Behind the reducer of a robot joint sits a frameless motor. Design what holds its stator, its rear bearing and the brake; 600 a year. All heights are from the reducer flange's rear face.

- Reducer: flange 208 mm across, body 179 mm across up to 50. Twelve M6 on a 197 mm circle and a 6 mm dowel pass through the flange into the joint's housing, whose face lies at 6. Two more holes in the flange, on the same circle and 90 degrees to either side of the dowel, take M3 screws from the front.
- Housing: 185 mm bore from 6 to 28, then 206 mm. Leads 6.5 mm thick pass along that wall.
- Stator: 150 mm across, from 61 to 86; windings 143 mm across and 8 mm longer at each end. The air gap is 0.6 mm.
- Bearing: 90 mm across, from 97 to 107. It must float axially against a 1.5 mm high spring ring behind it.
- Brake: seats at 110, 82 mm pilot, three M4 on 124 mm. It holds 12 N m.
- Motor leads, an 11 mm bundle, come out to the rear at radius 66.5 mm.

The drive is carried into the housing as one unit, so nothing may drop off before the M6 are in.

The 0.6 mm air gap rules the design: stator and bearing must share one axis. I turn the case from 6061 tube and cut all its bores in one chucking. Aluminium also leads the motor's heat to the housing.

At the front a 6 mm flange is clamped between reducer and housing. Its 179 mm bore centres on the reducer's body, and its 184.9 mm pilot centres the drive in the housing. Two M3 threads in the flange hold it to the reducer until the M6 go in.

Behind the pilot the outside is 184 mm, which leaves 11 mm for the leads. At 55 mm, past the reducer's body, it steps down to 163 mm. That saves weight and still leaves 6.5 mm of wall round the stator.

The stator is bonded into a 150.05 mm bore, against a shoulder at 86. The bearing slides in a 90.025 mm seat, and a 1.5 mm lip at the end holds the spring ring. The lip's 82 mm bore also centres the brake. A 12 mm hole lets the motor leads out.

CAD program (CadQuery, mm):

```python
"""Large motor case."""

import cadquery as cq

CLEAR = {3: 3.4, 4: 4.5, 5: 5.5, 6: 6.6, 8: 9, 10: 11, 16: 17.5}
BOND = 0.05
MILLED_PLAY = 0.1
LEAD_IN = 0.5
WAVE = 1.5
LIP = 1.5
CUP_END = 5  # so far behind a wide reducer, the motor case steps down to its jacket
LEAD_ANGLE = 90  # where the motor's leads come out

seat_ring = 22
flange_d, body_d, body_l = 208, 179, 50  # reducer, of the RV-100N's size
flange_pin = 6
motor_d, stack, stack_z, overhang = 150, 25, 61, 8
stator_bore, motor_rim, lead_hole = 116, 3.5, 12
case_d, jacket, case_flange, bearing = 185, 163, 6, (70, 90, 10)

# rings of screws: thread, count, circle, angle of the first
flange_m, flange_count, flange_pcd, flange_start = 6, 12, 197, 15
brake_m, brake_count, brake_pcd, brake_start = 4, 3, 124, 15
hold_m, hold_count, hold_pcd, hold_start = 3, 2, 197, 90  # two screws hold the motor case on the reducer

stack_end = stack_z + stack
bearing_z = stack_end + overhang + 3
case_end = bearing_z + bearing[2] + WAVE + LIP
lip_bore = (bearing[0] + bearing[1]) / 2 + 2
ring_end = case_flange + seat_ring
lead_r = (motor_d + stator_bore) / 4

stator, shoulder, seat = motor_d + BOND, motor_d - 2 * motor_rim + 2, bearing[1] + BOND / 2
pilot, cup, step = case_d - MILLED_PLAY, case_d - 1, body_l + CUP_END

case = (
    cq.Workplane("XZ")
    # flange
    .moveTo(body_d / 2, LEAD_IN)
    .lineTo(body_d / 2 + LEAD_IN, 0)
    .lineTo(flange_d / 2 - LEAD_IN, 0)
    .lineTo(flange_d / 2, LEAD_IN)
    .lineTo(flange_d / 2, case_flange - LEAD_IN)
    .lineTo(flange_d / 2 - LEAD_IN, case_flange)
    # outside
    .lineTo(pilot / 2, case_flange)
    .lineTo(pilot / 2, ring_end)
    .lineTo(cup / 2, ring_end + 2)
    .lineTo(cup / 2, step - 1)
    .lineTo(cup / 2 - 1, step)
    .lineTo(jacket / 2 + 1, step)
    .tangentArcPoint((-1, 1))
    .lineTo(jacket / 2, case_end - 1)
    .lineTo(jacket / 2 - 1, case_end)
    # lip and bearing seat
    .lineTo(lip_bore / 2 + 0.3, case_end)
    .lineTo(lip_bore / 2, case_end - 0.3)
    .lineTo(lip_bore / 2, case_end - LIP)
    .lineTo(seat / 2, case_end - LIP)
    .lineTo(seat / 2, bearing_z + LEAD_IN)
    .lineTo(seat / 2 + LEAD_IN, bearing_z)
    # motor seat
    .lineTo(shoulder / 2, bearing_z)
    .lineTo(shoulder / 2, stack_end)
    .lineTo(stator / 2, stack_end)
    .lineTo(stator / 2, body_l + 1 + LEAD_IN)
    .lineTo(stator / 2 + LEAD_IN, body_l + 1)
    .lineTo(body_d / 2, body_l + 1)
    .close()
    .revolve(360, (0, 0, 0), (0, 1, 0))
)

# screws and dowel in the flange
case = (
    case.copyWorkplane(cq.Workplane("XY", origin=(0, 0, case_flange)))
    .polarArray(flange_pcd / 2, flange_start, 360, flange_count)
    .circle(CLEAR[flange_m] / 2)
    .cutBlind(-case_flange)
    .pushPoints([(flange_pcd / 2, 0)])
    .circle(flange_pin / 2)
    .cutBlind(-case_flange)
    .polarArray(hold_pcd / 2, hold_start, 360, hold_count)
    .circle(hold_m / 2)
    .cutBlind(-case_flange)
)

# brake screws and the leads' way out
case = (
    case.copyWorkplane(cq.Workplane("XY", origin=(0, 0, case_end)))
    .polarArray(brake_pcd / 2, brake_start, 360, brake_count)
    .circle(brake_m / 2)
    .cutBlind(bearing_z - case_end)
    .polarArray(lead_r, LEAD_ANGLE, 360, 1)
    .circle(lead_hole / 2)
    .cutBlind(bearing_z - case_end)
)

result = case
```
